Three wrist joints of a sanding robot's arm use one body, 360 a year. It holds the joint's gear and motor and connects to the neighbouring joint at a right angle.

Datum: the gear's seat, on its axis; z outward, x toward the neighbour.

- Gear: 74 mm body, 95 mm flange, twelve M3 screws on an 84 circle.
- Motor stator: 70 mm outside, z −58 to −38, put in from the rear. A bearing shield fits behind it at z −65, with three M3 screws on a 78 circle.
- A 90 mm circuit board enters from the rear. A 110 mm cap closes that end at z −120, with three M3 screws on a 102 circle.
- Neighbour: 98 mm flange on an axis at z −62, between x 57 and 71, with six radial M4 threads at x 64.
- Wires pass from the board to the neighbour.
- Seam: a ring, 110 mm outside and 95.6 inside, is glued to the front face round the gear's flange and carries a felt seal against the next link. On one of the three joints this ring is a lamp. Its 2 mm lead comes from the board through the front, on a 96.5 circle, 30° from x toward y.
- Torque: 63 N m lasting, 113 peak.
- Dusty air.

A barrel with a side neck and a motor sleeve inside is hard to mill from solid, and 360 a year don't pay for a die. So it is sand cast in A356 round one core, and only the seats and holes are machined.

The barrel is 110 mm across with 5 mm walls. At 113 N m they see 113,000 / (2π × 52.5² × 5) = 1.3 MPa where the barrel is closed, so there casting sets the thickness, not strength.

A 14 mm deep ring at the front takes the gear's screws. The motor's sleeve, 86 mm outside, hangs from the barrel on a web. Its bore is 70.04 mm and has a ledge at z −38 that stops the stator. Gear and motor seats are turned.

The rear opening is 94 mm, enough for the board. The neck's 98 mm socket is milled, with 6 mm of wall for the countersunk M4 heads. Its hollow opens into the barrel outside the sleeve, which gives the wires their path.

The part in CadQuery (millimetres):

```python
"""Small housing."""

import math
import cadquery as cq

BOND = 0.04  # play of a bonded seat
CLEAR = 4.5
SUNK = 0.4  # a countersunk head lies so far under the surface
SEAM = 8  # z of the next link's mouth
CAP_RIM = 8
CAP_TAP = 10
LAMP_LEAD = 30

d, length, neck_z, reach, wall = 110, 120, -62, 83, 5
spigot, flange_z, lock_m, locks = 98, (12, 26), 4, 6
# size 20 hollow strain wave unit
gear_m, gear_ring, gear_tap, body = 3, 14, 14, 74
# frameless motor, end shield and brake
stator, stack, seat, web, shield_z, shield_m = 70, (-58, -38), 86, (-53, -47), -65, 3

# Half sections are drawn as (radius, z)
barrel = cq.Plane(origin=(0, 0, 0), xDir=(-1, 0, 0), normal=(0, 1, 0))
# Where the neighbouring joint lies whose output flange sits in this housing's neck.
neck = cq.Plane(origin=(reach, 0, neck_z), xDir=(0, 0, -1), normal=(0, 1, 0))


def revolved(points, on):
    """Corners (radius, z), turned about z."""
    return cq.Workplane(on).polyline(points).close().revolve(360, (0, 0), (0, 1))


def housing_skin():
    skin = revolved([(0, -length), (d / 2, -length), (d / 2, 0), (0, 0)], barrel)
    skin = skin.union(revolved(
        [(0, SEAM), (d / 2, SEAM), (d / 2, 20), (d / 2 - 5, reach), (0, reach)], neck))
    # Rounds the crease between a barrel and its neck.
    return skin.edges("%BSPLINE").fillet(4)


def housing_room():
    """The hollow of a housing."""
    inner, rim, pilot = d / 2 - wall, d / 2 - CAP_RIM, body / 2
    seat_r, stator_r, ledge = seat / 2, (stator + BOND) / 2, stator / 2 - 2
    floor, (low, high), mouth = stack[1], web, spigot / 2 - 5

    # The bore that takes a joint's output flange, and the way from there into the barrel
    room = revolved([
        (0, SEAM), (spigot / 2 + 0.5, SEAM), (spigot / 2, SEAM + 0.5), (spigot / 2, flange_z[1]),
        (mouth, flange_z[1]), (mouth, reach - d / 5), (0, reach - d / 5),
    ], neck)
    room = room.cut(revolved([(0, -length), (seat_r, -length), (seat_r, 0), (0, 0)], barrel))
    return room.union(revolved([
        (0, 0), (pilot + 0.5, 0), (pilot, -0.5), (pilot, -gear_ring),
        (inner - 2, -gear_ring), (inner, -gear_ring - 2), (inner, high + 2), (inner - 2, high),
        (seat_r + 2, high), (seat_r, high + 2), (seat_r, floor + 4), (ledge, floor + 4),
        (ledge, floor), (stator_r, floor), (stator_r, shield_z + 0.5), (stator_r + 0.5, shield_z),
        (seat_r, shield_z), (seat_r, low - 2), (seat_r + 2, low), (inner - 2, low), (inner, low - 2),
        (inner, 15 - length), (rim, 12 - length), (rim, -length), (0, -length),
    ], barrel))


def make_small_housing():
    part = housing_skin().cut(housing_room())

    # Clearance holes for ISO 10642 screws, round the neck
    for k in range(locks):
        a = math.radians((k + 0.5) * 360 / locks)
        y, z = math.sin(a), math.cos(a)
        face = cq.Plane(
            origin=(reach - sum(flange_z) / 2, d / 2 * y, neck_z + d / 2 * z),
            xDir=(1, 0, 0),
            normal=(0, y, z),
        )
        part = (
            part.copyWorkplane(cq.Workplane(face))
            .pushPoints([(0, 0)])
            .cskHole(CLEAR, 2 * (1.12 * lock_m + SUNK), 90, depth=(d - spigot) / 2 + 1)
        )

    gear_screws = (
        cq.Workplane("XY").polarArray(84 / 2, 15, 360, 12).circle(gear_m / 2).extrude(-gear_tap)
    )
    shield_screws = (
        cq.Workplane("XY", origin=(0, 0, shield_z))
        .polarArray((stator + seat) / 4, 90, 360, 3)
        .circle(shield_m / 2)
        .extrude(3 * shield_m + 2)
    )
    cap_screws = (
        cq.Workplane("XY", origin=(0, 0, -length))
        .polarArray((d - CAP_RIM) / 2, 60, 360, 3)
        .circle(3 / 2)
        .extrude(CAP_TAP)
    )
    # for the ring lamp's lead; it lies inside the seam's seal
    lamp_r, lamp_a = (d - 2 * wall - 3.5) / 2, math.radians(LAMP_LEAD)
    lamp_way = (
        cq.Workplane("XY")
        .pushPoints([(lamp_r * math.cos(lamp_a), lamp_r * math.sin(lamp_a))])
        .circle(3 / 2)
        .extrude(-(gear_ring + 2))
    )
    return part.cut(gear_screws).cut(shield_screws).cut(cap_screws).cut(lamp_way)


result = make_small_housing()
```
